- Carries the right half of a drone's petrol engine, from a body frame back to the firewall.
- Datum: x from the centreline, right negative; y aft; z up.
- Frame: aft face at y = 163.5, M4 screws at x = -60, z = ±11.
- Firewall: front face at y = 290. M4 screws at x = -29, z = 35 and 49. Rubber engine mounts with 14 mm collars pass through at x = -28, z = 14 and 70.
- A 6 mm rib, bonded to the body's skins, has its inner face at x = -46. M4 bolts at (y 184, z 0) and (232, 3).
- A regulator of 0.14 kg sits on the inboard side, with M3 screws at (y 220, z 56) and (260, 56).
- A cable bundle crosses at (y 200, z 3), in a grommet for a 16 mm hole.
- The body's upper skin is lowered over the bearer. Its slot starts at y = 191 and reaches out to x = -46.5; ahead of the slot the skin's underside is at z = 25 or higher. The belly's inside rises from z = -28 at the frame to -6 at y = 255.
- Engine: 4 kg, centred 130 mm behind the firewall's front face, at 3 g, with 200 N of thrust. A second bearer takes half.
- 60 a year.

The frame's screws lie outboard and the firewall's inboard, with the rib's face between them. A Z of bent sheet joins all three with two bends. I use 5052-H32, 3.04 mm thick, because it bends without cracking at an inside radius of one thickness.

The web's outer face lies on the rib at x = -46. The front flange reaches out 26 mm to the frame, and the toe turns in 31 mm along the firewall. The web is 42 mm deep at the frame and 81 mm at the firewall, where the upper and lower mounts sit 56 mm apart.

At 3 g the engine presses with 118 N × 130 mm / 56 mm / 2 = 137 N on the lower mount, and thrust adds 50 N. That load acts 15 mm from the web. Over the 31 mm of toe round that mount it gives about 59 MPa, under a third of yield.

Holes for regulator, rib and cable are all in the flat web. The part is drilled in a jig, so that the bends' tolerance doesn't move the holes.

CAD program (build123d, mm):

```python
"""Right bearer."""

from build123d import *

TAIL_Y = 290
PANEL = 3
FRAME_YS = (-442, -205, 162)
ENGINE_Z = 42
MOUNT_SQUARE = 56
MOUNT_HOLE = 14
FIREWALL_SCREWS = (58, 14)
BEARER_X, BEARER_SHEET, BEARER_FLANGE, BEARER_TOE, BEARER_SCREWS = 46, 3.04, 26, 31, [(60, 11), (60, -11)]
BEARER_EDGE = [(196, 20), (222, 84), (280, 84), (280, 3), (255, -2), (176, -22), (176, 20)]  # between the two bends
ENGINE_RIB_SCREWS = [(184, 0), (232, 3)]
ENGINE_BOX = (56, 44, 18)
ENGINE_BOX_AT = (240, 56)
BASE = (Align.CENTER, Align.CENTER, Align.MIN)
CUT, KEEP = Mode.SUBTRACT, Mode.INTERSECT


def facing(origin, z):
    return Plane(origin, z_dir=z).location


def corners(width, length, x=0, y=0):
    return [(x + i * width / 2, y + j * length / 2) for i in (-1, 1) for j in (-1, 1)]


def rod(d, start, end, mode=Mode.ADD):
    """A round boss or hole between two points."""
    way = Vector(end) - Vector(start)
    with Locations(facing(start, way)):
        Cylinder(d / 2, way.length, align=BASE, mode=mode)


def outline(points, radius=0):
    with BuildSketch() as sketch:
        with BuildLine():
            Polyline(*points, close=True)
        make_face()
        if radius:
            fillet(sketch.vertices(), radius)
    return sketch.sketch if sketch.sketch.faces()[0].normal_at().Z > 0 else Sketch([-sketch.sketch.faces()[0]])


def screw_pair(size, x=0, y=0):
    """The two fixing screws of a boxed unit, along its longer side."""
    return [(x + k * (size[0] / 2 - 8), y) if size[0] >= size[1] else (x, y + k * (size[1] / 2 - 8)) for k in (-1, 1)]


MOUNTS, FIREWALL_SEATS = corners(MOUNT_SQUARE, MOUNT_SQUARE, 0, ENGINE_Z), corners(*FIREWALL_SCREWS, 0, ENGINE_Z)
BEARER_FRONT = FRAME_YS[2] + PANEL / 2
ENGINE_BOX_SCREWS = screw_pair(ENGINE_BOX, *ENGINE_BOX_AT)
BEARER_HOLE = (200, 3, 16)
BEARER_TOE_HOLES = [(*p, MOUNT_HOLE) for p in MOUNTS[2:]] + [(*p, 4.5) for p in FIREWALL_SEATS[2:]]


def make_left_bearer():
    """A Z of sheet from the rear frame to the firewall."""
    t, x = BEARER_SHEET, BEARER_X
    with BuildPart() as part:
        with BuildSketch():
            add(outline([(x - t, BEARER_FRONT), (x + BEARER_FLANGE, BEARER_FRONT), (x + BEARER_FLANGE, BEARER_FRONT + t), (x, BEARER_FRONT + t),
                         (x, TAIL_Y), (x - BEARER_TOE, TAIL_Y), (x - BEARER_TOE, TAIL_Y - t), (x - t, TAIL_Y - t)]))
            for corner, radius in (((x - t, BEARER_FRONT), 2 * t), ((x, TAIL_Y), 2 * t), ((x, BEARER_FRONT + t), t), ((x - t, TAIL_Y - t), t)):
                fillet(vertices().sort_by_distance((*corner, 0))[0], radius)
        extrude(amount=100, both=True)
        edge = [(BEARER_FRONT if y == BEARER_EDGE[-1][0] else TAIL_Y if y == BEARER_EDGE[2][0] else y, z) for y, z in BEARER_EDGE]
        side = BEARER_EDGE[:2] + edge[2:4] + BEARER_EDGE[3:6] + edge[5:]
        extrude(Plane.YZ * outline(side), 100, mode=KEEP)
        for u, z in BEARER_SCREWS:
            rod(4.5, (u, BEARER_FRONT, z), (u, BEARER_FRONT + t, z), CUT)
        for u, z, d in BEARER_TOE_HOLES:
            rod(d, (u, TAIL_Y - t, z), (u, TAIL_Y, z), CUT)
        for y, z, d in [(*p, 3.4) for p in ENGINE_BOX_SCREWS] + [(*p, 4.5) for p in ENGINE_RIB_SCREWS] + [BEARER_HOLE]:
            rod(d, (x - t, y, z), (x, y, z), CUT)
    return part.part


piece = make_left_bearer()
about = Plane.YZ

with BuildPart() as part:
    mirror(piece, about=about)

result = part.part
```
